A movable guide for routing dovetails. Mirrored guides face each other in pairs. Datum: the tip of the tail end, at mid-width and mid-thickness; x across, y along, z up.

- An 11.1 mm bush, barrel 6.35 mm long, runs between the tail ends of a closed pair with at most 0.2 mm of play, and along a flank of 8° at the pin end. The router slides on top; for the pin end the guide is turned over about x, and the router slides on the face with the screw.
- Closed pairs repeat at 30 mm or less.
- Rails along x, at z 0: one 19.05 × 6.35 mm, front edge at y 42.7; one 6.35 mm square, centred on y 77.4.
- A wedge and nut enter along x and fill x ±4.6, y 61.75 to 70.7, z −2.3 to 3.1. They push the flat rail forwards. Their M4 countersunk screw, at y 67.2, comes from below and pulls 1,250 N.
- A 3.5 mm nylon stop rod crosses at y 23, z −0.6.
- A crosscut fence fits a slot in the tail tip, 6.4 mm high and 6.5 mm deep, centred on z 0. A bridge strip needs a ledge on the pin flank, flush with the top.
- 55,000 a year of this hand.

With so many pockets and this number a year, I die-cast the guide in zinc, which fills 1.6 mm walls and leaves clean guiding edges.

It is 12.7 mm wide, so a closed pair takes 25.4 mm. The tail end is cut back 5.6 mm on one side; two such cuts make an 11.2 mm socket for the bush. The pin flank narrows from 5.6 to 0.8 mm at 8°, which takes 34 mm. The thickness of 10 mm leaves 1.7 mm of metal above and below the rails, and keeps the bush's barrel off the wood.

The wedge drives the rail against a wall 2.7 mm thick. Even with the screw's full 1,250 N across the 6.65 mm window, bending gives 1,250 × 6.65 / 8 / 15.4 = 67 MPa, which zinc carries.

Cast windows would taper, and the guide would rock on its rails, so both are broached parallel with 0.3 mm of play. The tail tip also has a slot for a crosscut fence, and the pin end a small ledge for a bridge strip.

The model, in CadQuery:

```python
"""Finger left."""

from math import radians, tan
import cadquery as cq

FINE_DRAFT = 0.5
DRAFT = 1
PLAY = 0.2
RAIL_PLAY = 0.3
M4_CLEAR = 4.5
M4_HEAD = 8.96
M4_SUNK = 0.1
FINGER_LONG = 127
FINGER_WIDE = 12.7
FINGER_THICK = 10
SOCKET_R, SOCKET_END, TIP_R = 5.6, 40, 6  # a closed pair takes the standard 11.1 mm guide bush
PIN_ANGLE, PIN_TIP, FINGER_WALL, THRUST_WALL = 8, 0.8, 1.6, 2.7
LEDGE_END, LEDGE_RUN = 98, 5  # a standard 8 mm bit in that bush passes the ledge by 0.8
FENCE_SLOT, FENCE_DEEP = 6.4, 6.5
ROD_D, ROD_Y, ROD_Z = 3.57, 23, 4.37
RAIL_Y, RAIL_WIDE, RAIL_THICK, PIN_RAIL_Y = 42.7, 19.05, 6.35, 74.2
LOCK_Y = 67.2
LOCK_FLOOR = -2.3
LOCK_ROOF = 3.6
LOCK_BACK = 3.5
LOCK_WIDE = 9.2


def pocket(y0, y1, z0, z1, radius, depth, draft):
    """A drafted pocket from the tail side, by its limits at the mouth."""
    shrink = depth * tan(radians(draft))
    mouth = cq.Sketch().rect(y1 - y0, z1 - z0).vertices().fillet(radius).reset()
    floor = (
        cq.Sketch()
        .rect(y1 - y0 - 2 * shrink, z1 - z0 - 2 * shrink)
        .vertices()
        .fillet(radius - shrink)
        .reset()
    )
    return (
        cq.Workplane("YZ", origin=(-FINGER_WIDE / 2, (y0 + y1) / 2, (z0 + z1) / 2))
        .placeSketch(mouth, floor.moved(cq.Location(cq.Vector(0, 0, depth))))
        .loft(ruled=True)
    )


def rail_windows():
    window, length = RAIL_THICK + RAIL_PLAY, RAIL_WIDE + RAIL_PLAY
    return (
        cq.Workplane("YZ")
        .moveTo(RAIL_Y + length / 2, 0)
        .rect(length, window)
        .moveTo(PIN_RAIL_Y + RAIL_THICK / 2, 0)
        .rect(window, window)
        .extrude(FINGER_WIDE, both=True)
    )


def finger_casting():
    half, top = FINGER_WIDE / 2, FINGER_THICK / 2
    prong, root = half - SOCKET_R, PIN_RAIL_Y + RAIL_THICK
    taper_from = FINGER_LONG - (SOCKET_R - PIN_TIP) / tan(radians(PIN_ANGLE))
    window = (RAIL_THICK + RAIL_PLAY) / 2

    finger = (
        cq.Workplane("XY")
        .polyline([
            (-half, 0), (prong, 0), (prong, SOCKET_END), (half, SOCKET_END), (half, FINGER_LONG),
            (half - PIN_TIP, FINGER_LONG), (prong, taper_from), (prong, root), (-half, root),
        ])
        .close()
        .extrude(top, both=True)
    )
    for y, radius in (0, TIP_R), (SOCKET_END, SOCKET_R - 0.1), (root, TIP_R):
        corner = cq.selectors.NearestToPointSelector((prong, y, 0))
        finger = finger.edges("|Z").edges(corner).fillet(radius)

    # ledge for the bridge strip
    run_out = LEDGE_END + LEDGE_RUN
    ledge = (
        cq.Workplane("XY", origin=(0, 0, top))
        .polyline([
            (prong, taper_from),
            (prong + (run_out - taper_from) * tan(radians(PIN_ANGLE)), run_out),
            (prong, LEDGE_END),
        ])
        .close()
        .extrude(-FINGER_WALL)
    )
    finger = finger.union(ledge)

    # slot for the crosscut fence
    finger = finger.cut(pocket(-5, FENCE_DEEP, -FENCE_SLOT / 2, FENCE_SLOT / 2, 1, FINGER_WIDE, -DRAFT))

    finger = finger.cut(
        pocket(FENCE_DEEP + FINGER_WALL, RAIL_Y - THRUST_WALL, FINGER_WALL - top, top - FINGER_WALL,
               1, half + prong - FINGER_WALL, 2 * DRAFT)
    )
    finger = finger.cut(pocket(PIN_RAIL_Y + 1, taper_from + 2, -window, window, 0.5, FINGER_WIDE - 3, DRAFT))
    finger = finger.cut(
        pocket(RAIL_Y + RAIL_WIDE - 1, LOCK_Y + LOCK_BACK + 0.1, LOCK_FLOOR - 0.1, LOCK_ROOF + 0.1,
               0.5, half + LOCK_WIDE / 2 + PLAY, FINE_DRAFT)
    )

    # for the nylon stop rod
    rod = cq.Workplane("YZ").moveTo(ROD_Y, ROD_Z - top).circle(ROD_D / 2).extrude(FINGER_WIDE, both=True)
    finger = finger.cut(rod)

    return (
        finger.faces("<Z")
        .workplane(origin=(0, LOCK_Y, -top))
        .cskHole(M4_CLEAR, M4_HEAD + 2 * M4_SUNK, 90, depth=top)
    )


# the windows are broached parallel
result = finger_casting().cut(rail_windows())
```
